This board carries a table-top therapy machine, and 500 are needed a year. Measured from its centre, with x along the patient's forearm, two 28 mm posts stand on top at (-62, 58) and (94, 58), each held by an M8 bolt from below, with a 24 x 2 mm washer between its head and the board. The forearm guide takes M5 screws at x = -156, -86 and 18, each at y = -83 and -41. Four rubber feet, 15 mm high and also on M5 screws, sit below at (±166, ±128). A 1 mm trim covers the edge. A patient may press down with 150 N at 125 mm in front of the posts' line. The board is wiped daily, must fit a 450 x 350 mm table space, and should be cheap and light enough to carry.

The load tips the posts with 150 x 0.125 = 19 N m, so the board needs thickness more than strength. I take 25 mm MDF, 378 x 298 mm with 11 mm corners, routed and then painted against wiping. It weighs about 2.1 kg.

Each post stands in a recess 28.4 mm wide and 2 mm deep, which places it, over a 9 mm hole for its bolt. That leaves 23 mm of board under the post. The bolt heads need no recess, since the feet give them 15 mm of room.

Screws cut straight into MDF would wear out with repeated repair. All ten M5 places therefore get a 7.5 mm pilot, 14 mm deep, for a threaded insert: six from the top and four from below. None breaks through. The underside is routed first, then the board is turned over.

The part in build123d (millimetres):

```python
"""Base."""

from build123d import *

BASE_L, BASE_W, BASE_T, BASE_R = 380, 300, 25, 12
BAND_T = 1
FEET = [(x, y) for y in (-128, 128) for x in (-166, 166)]
INSERT_PILOT, INSERT_DEPTH = 7.5, 14  # M5 inserts
POST_D = 28
POST_SINK = 2
POSTS = [(-62, 58), (94, 58)]
POST_HOLE = 9
POST_SEAT = POST_D + 0.4
ARM_Y = -62
FOOT_SCREW_Y = 21
LONG_FOOT_SCREWS, SHORT_FOOT_SCREWS = (-156, -86), (18,)
UP, DOWN = (Align.CENTER, Align.CENTER, Align.MIN), (Align.CENTER, Align.CENTER, Align.MAX)
SLIDE_SCREWS = [(x, ARM_Y + side * FOOT_SCREW_Y) for x in LONG_FOOT_SCREWS + SHORT_FOOT_SCREWS for side in (-1, 1)]

with BuildPart() as base:
    with BuildSketch():
        RectangleRounded(BASE_L - 2 * BAND_T, BASE_W - 2 * BAND_T, BASE_R - BAND_T)
    extrude(amount=BASE_T)
    with Locations(*[(x, y, BASE_T) for x, y in POSTS]):
        CounterBoreHole(POST_HOLE / 2, POST_SEAT / 2, POST_SINK)
    with Locations(*[(x, y, BASE_T) for x, y in SLIDE_SCREWS]):
        Cylinder(INSERT_PILOT / 2, INSERT_DEPTH, align=DOWN, mode=Mode.SUBTRACT)
    with Locations(*FEET):
        Cylinder(INSERT_PILOT / 2, INSERT_DEPTH, align=UP, mode=Mode.SUBTRACT)

result = base.part
```
